A small quadcopter of about 66 g lands on four legs, and each leg needs a soft end that grips a table and can be replaced by hand. With the floor as z 0, the leg is 10.4 mm across and ends in a neck 7 mm across from z 2.4 up, which has a 5.2 mm bore and a bead 7.7 mm across between z 2.9 and 3.4; the leg's lower edge is arched, at z 5 in the middle and z 3.8 at both sides, and has a 0.25 mm chamfer round its outside. When a propeller is pressed on, 20 N comes straight down one leg. We need 400,000 a year.

TPE is soft enough to cushion and grip, and it is injection moulded like any thermoplastic. The foot is a cap, stretched by 10% over the 7.7 mm bead (7.7/7), so it needs neither glue nor tool, and the same stretch lets the moulding strip off its core.

Under the neck the floor is 2.4 mm thick. A groove 0.6 mm deep across the underside leaves two lobes to stand on, and 1.8 mm of rubber above it. The neck's end presses on 17 mm², so 20 N is about 1.2 MPa there for a moment. The lobes' flats are smaller, about 8.5 mm² together, and take about 2.4 MPa until they spread.

The rim follows the leg's arch, and the outside swells from 10.2 mm to about 10.5 mm at the top, so the two run into each other within 0.05 mm, but for the fine groove, 0.25 mm high and up to 0.3 mm deep, that the leg's chamfer leaves at the seam. The lower edges are well rounded, so the foot slides over a carpet's pile in a skewed landing.

The model, in CadQuery:

```python
"""Foot."""

import cadquery as cq

HOLDER_D = 10.4
FOOT_H, FOOT_R, FOOT_GROOVE, FOOT_GROOVE_R = 5, 3.9, 0.6, 2.5
SEAM_DIP = 1.2  # the leg reaches down into the foot at each side
NECK_Z = 2.4
NECK_D = 7
BEAD = 0.35
BEAD_H = 1


def neck_profile():
    """The leg's end with its bead, over which the foot snaps."""
    neck = NECK_D / 2
    return [(0, NECK_Z), (neck, NECK_Z), (neck + BEAD, NECK_Z + 0.5), (neck + BEAD, NECK_Z + BEAD_H), (neck, NECK_Z + BEAD_H + 0.2)]


def under_foot_seam(reach=20):
    """All that lies under the arched seam between leg and foot."""
    half, low = HOLDER_D / 2 + 0.1, FOOT_H - SEAM_DIP
    return (
        cq.Workplane("XZ")
        .moveTo(half, low)
        .lineTo(reach, low)
        .lineTo(reach, -reach)
        .lineTo(-reach, -reach)
        .lineTo(-reach, low)
        .lineTo(-half, low)
        .threePointArc((0, FOOT_H), (half, low))
        .close()
        .extrude(reach, both=True)
    )


def foot_skin():
    barrel = (
        cq.Workplane("YZ")
        .center(0, FOOT_H / 2)
        .rect(HOLDER_D + 0.4, FOOT_H)
        .extrude(HOLDER_D, both=True)
        .edges("|X and <Z")
        .fillet(FOOT_R)
    )
    round_ = (
        cq.Workplane(obj=cq.Solid.makeCone(HOLDER_D / 2 - 0.1, HOLDER_D / 2 + 0.05, FOOT_H))
        .faces("<Z")
        .edges()
        .fillet(2)
    )
    groove = (
        cq.Workplane("XZ")
        .center(0, FOOT_GROOVE - FOOT_GROOVE_R)
        .circle(FOOT_GROOVE_R)
        .extrude(HOLDER_D, both=True)
    )
    return barrel.intersect(round_).cut(groove).intersect(under_foot_seam())


def foot_room():
    neck = NECK_D / 2
    return (
        cq.Workplane("XZ")
        .polyline(neck_profile() + [(neck, FOOT_H - 0.3), (neck + 0.3, FOOT_H), (0, FOOT_H)])
        .close()
        .revolve(360, (0, 0), (0, 1))
    )


result = foot_skin().cut(foot_room())
```
